The base carries a chair scale on four bought castors and must never touch the weighed structure above it. From the column's axis (x sideways, y back) and the floor, the castors' M12 stems stand at x ±230, y -227 and x ±228, y 202, with lock nuts bearing up at z 96 and stem ends at 114. A load cell's cradle hangs from z 82 on six M8 screws, at x ±46 and y -50, 0 and 52. The cell, 50 mm wide, fills y -70 to 80 up to z 105. The weighed structure's underside is at 131 over the hub; its two keels, 66 mm wide together, come in from the front at 115 and from y -10 slope down to the cell's top at y 43 to 82. Ahead of y -85 two arms of it, within x ±120, come down between the front legs to z 56 and carry a footplate. Folded up, the footplate leans back between these legs, its edges at x ±145 where it passes their tops, near y -130. An M8 overload screw stands at y -93, its tip at 113.7. The load is 2,943 N, up to 120 mm before or behind the axis. 3,000 a year, wiped daily.

Four legs, a hub and many bosses in one piece, 3,000 times a year, call for die casting: aluminium A380, open below, powder coated.

The top is at z 128, 3 mm under the weighed structure. A channel with its floor at 112 leaves 3 mm under the keels and drains to the front. In its rear part a window of 69 x 94 mm lets them down to the cell.

The channel and window weaken the hub, so the legs' side walls are 6.2 mm thick, thinner only round the stems, and run on through it as ribs, with links to the cradle's bosses. An open leg twists easily, so a zigzag of 4.5 mm ribs braces each one. The underside rises from 82 at the hub to 96 at the tips, where bending is least.

Each stem has a 21 mm boss and 18 mm of thread engaged, one and a half diameters. A lug at the front takes the overload screw in 30 mm of thread.

The part in CadQuery (millimetres):

```python
"""Base."""

import cadquery as cq
from math import radians, tan

DRAFT = 2
CAST_WALL = 4
PITCH, TAP_DRILL = {6: 1, 8: 1.25, 12: 1.75}, {6: 5, 8: 6.8, 12: 10.2}
SIDES = (-1, 1)
BASE_TOP, HUB_BOTTOM, TIP_BOTTOM = 128, 82, 96
FRONT_LEGS = [(42, -80, 12, 0), (62, -66, 12, -257), (214, -246, 11, 0), (249, -246, 11, 390), (66, 58, 15, 0), (48, 96, 20, 0)]
REAR_LEG = [(72, -26, 0, 700), (255, 209, 16, 0), (224, 229, 16, -1300), (38, 32, 0, 0)]
REAR_LEG_TOP = [(0, 115), (280, 129)]
BASE_UNDERSIDE = [(85, HUB_BOTTOM), (210, TIP_BOTTOM), (320, TIP_BOTTOM)]
STEMS = [(-230, -227), (230, -227), (-228, 202), (228, 202)]
BASE_WALL, TIP_WALL, BASE_RIB = 6.2, 3.5, 4.5
CROTCHES = [(120, 20), (63, 57)]  # a post fills each corner where two legs meet
BASE_RIBS = [[(38, -85), (38, 100)], [(46, -50), (124, 20), (64, 60)], [(46, 0), (78, -21)],
             [(74, -70), (148, -10)], [(168, -34), (122, -100)], [(140, -116), (208, -104)], [(219, -122), (186, -180)],
             [(106, 32), (98, 90)], [(108, 100), (172, 78)], [(184, 94), (160, 154)], [(174, 170), (226, 154)],
             [(230, -227), (230, -250)], [(205, -227), (250, -227)], [(228, 202), (241, 221)], [(208, 215), (248, 189)]]
BASE_LINKS = [[(62, -68), (46, -50)], [(64, 58), (46, 52)]]  # they lead the legs' walls to the cradle's bolts
STEM_BOSS, STEM_THREAD, CRADLE_THREAD = 21, 21, 23  # for castor stems M12 and screws M8
CHANNEL_W, CHANNEL_FLOOR = 73, 112  # the weighed structure's keels lie in it, and it drains to the front
CELL_WINDOW, WINDOW_Y = (69, 94), 39
CRADLE_BOLTS = [(s * 46, y) for s in SIDES for y in (-50, 0, 52)]
FRONT_STOP_Y = -93


def face_of(corners, inset=0):
    """A face with these corners, edges straight or bowed, less an inset all round."""
    outline = cq.Workplane("XY").moveTo(*corners[0][:2])
    for a, b in zip(corners, corners[1:] + corners[:1]):
        outline = outline.radiusArc(b[:2], -a[3]) if a[3] else outline.lineTo(*b[:2])
    face = cq.Face.makeFromWires(outline.wire().val())
    for x, y, r, _ in corners:
        if r:
            face = face.fillet2D(r, cq.selectors.NearestToPointSelector((x, y, 0)).filter(face.Vertices()))
    if inset:
        face = cq.Face.makeFromWires(face.outerWire().offset2D(-inset, "arc")[0])
    return face


def whole(half):
    """Both halves of a symmetric outline."""
    left = [(-x, y, r, before[3]) for (x, y, r, _), before in zip(half, [(0, 0, 0, 0)] + half) if x]
    return half + left[::-1]


def rounded(length, width, r, x=0, y=0):
    return face_of([(x + s * length / 2, y + t * width / 2, r, 0) for s, t in ((1, -1), (1, 1), (-1, 1), (-1, -1))])


def drafted(face, z0, z1, draft=DRAFT, edge=0):
    """A prism that narrows from the face at z0 to z1, where its edge is rounded."""
    prism = cq.Workplane(obj=face.moved(cq.Location((0, 0, z0)))).extrude(z1 - z0, taper=draft)
    if edge:
        prism = prism.faces(">Z" if z1 > z0 else "<Z").edges().fillet(edge)
    return prism


def rib(a, b, tip, root, t, draft=1.5):
    """A rib from a to b, t thick at its tip."""
    a, b, foot = cq.Vector(*a, 0), cq.Vector(*b, 0), t / 2 + abs(root - tip) * tan(radians(draft))
    way = b - a
    section = [(-t / 2, tip), (t / 2, tip), (foot, root), (-foot, root)]
    plane = cq.Plane(origin=a, xDir=cq.Vector(0, 0, 1).cross(way), normal=way)
    return cq.Workplane(plane).polyline(section).close().extrude(way.Length).val()


def boss(at, d, tip, root, draft=DRAFT):
    """A round boss or core pin, d across at its tip."""
    h = abs(root - tip)
    return cq.Solid.makeCone(d / 2, d / 2 + h * tan(radians(draft)), h, cq.Vector(*at, tip), cq.Vector(0, 0, root - tip))


def rods(points, z, d, length):
    return cq.Workplane("XY", origin=(0, 0, z)).pushPoints(points).circle(d / 2).extrude(length)


def under(line, floor=-400):
    """All below a line of (x, z) drawn across y."""
    points = [*line, (line[-1][0], floor), (line[0][0], floor)]
    return cq.Workplane("XZ").polyline(points).close().extrude(400, both=True)


def both_sides(line):
    return [(-x, z) for x, z in reversed(line)] + line


def mirrored(lines):
    return [[(s * x, y) for x, y in line] for line in lines for s in SIDES]


def group(solids):
    return cq.Workplane("XY").add(solids)


skin = BASE_TOP - CAST_WALL


def rear_leg(wall, top):
    leg = drafted(face_of(REAR_LEG, wall - 1), HUB_BOTTOM - 4, BASE_TOP + 6)
    return leg.intersect(under([(x, z - top) for x, z in REAR_LEG_TOP]))


def channel(sink, wider):
    rear = WINDOW_Y + CELL_WINDOW[1] / 2 + 1 + 4 * wider
    return drafted(rounded(CHANNEL_W + 2 + 2 * wider, rear + 100, 4, 0, rear / 2 - 50), BASE_TOP + 1, CHANNEL_FLOOR - sink, 3)


def hollow(wall):
    rear = rear_leg(wall, CAST_WALL)
    front = drafted(face_of(whole(FRONT_LEGS), wall - 1), HUB_BOTTOM - 5, skin, edge=1.5)
    return front.union(rear).union(rear.mirror("YZ"))


room = (
    hollow(TIP_WALL)
    .intersect(cq.Compound.makeCompound([boss(at, 52, BASE_TOP, HUB_BOTTOM) for at in STEMS]))
    .union(hollow(BASE_WALL))
    .cut(group([rib(a, b, HUB_BOTTOM - 6, BASE_TOP, BASE_RIB, 1.2) for line in mirrored(BASE_RIBS) for a, b in zip(line, line[1:])]))
    .cut(group([rib(a, b, HUB_BOTTOM - 6, BASE_TOP, 7, 1) for a, b in mirrored(BASE_LINKS)]))
    .cut(channel(CAST_WALL, 1))
    .cut(group([boss(at, STEM_BOSS, TIP_BOTTOM - 1, BASE_TOP, 1.5) for at in STEMS]))
    .cut(group([boss(at, 16, HUB_BOTTOM - 6, BASE_TOP, 1.2) for at in CRADLE_BOLTS]))
    .cut(group([boss((s * x, y), 10, HUB_BOTTOM - 6, BASE_TOP, 1.2) for s in SIDES for x, y in CROTCHES]))
)

leg = rear_leg(0, 0).faces(">Z").edges().fillet(3.5)
base = (
    leg.union(leg.mirror("YZ"))
    .union(drafted(face_of(whole(FRONT_LEGS), -1), HUB_BOTTOM - 5, BASE_TOP, edge=3.5))
    .cut(room)
    .cut(channel(0, 0))
    .cut(drafted(rounded(*CELL_WINDOW, 4, 0, WINDOW_Y), CHANNEL_FLOOR, CHANNEL_FLOOR - CAST_WALL - 0.5, 5))
    .union(group([boss((0, FRONT_STOP_Y), 16, CHANNEL_FLOOR, HUB_BOTTOM - 1, 1.5),
                  rib((0, FRONT_STOP_Y), (0, -78), CHANNEL_FLOOR, HUB_BOTTOM - 1, 6)]))
    .cut(under(both_sides(BASE_UNDERSIDE)))
    .cut(group([boss(at, 11, HUB_BOTTOM + CRADLE_THREAD, BASE_TOP) for at in CRADLE_BOLTS]))
)

# the stems' threads are blind, drilled two pitches deeper; the others run through
base = base.cut(rods(STEMS, TIP_BOTTOM, 12, STEM_THREAD))
base = base.cut(rods(STEMS, TIP_BOTTOM, TAP_DRILL[12], STEM_THREAD + 2 * PITCH[12]))
base = base.cut(rods(CRADLE_BOLTS, HUB_BOTTOM, 8, CRADLE_THREAD))
base = base.cut(rods([(0, FRONT_STOP_Y)], HUB_BOTTOM, 8, CHANNEL_FLOOR - HUB_BOTTOM))

result = base
```
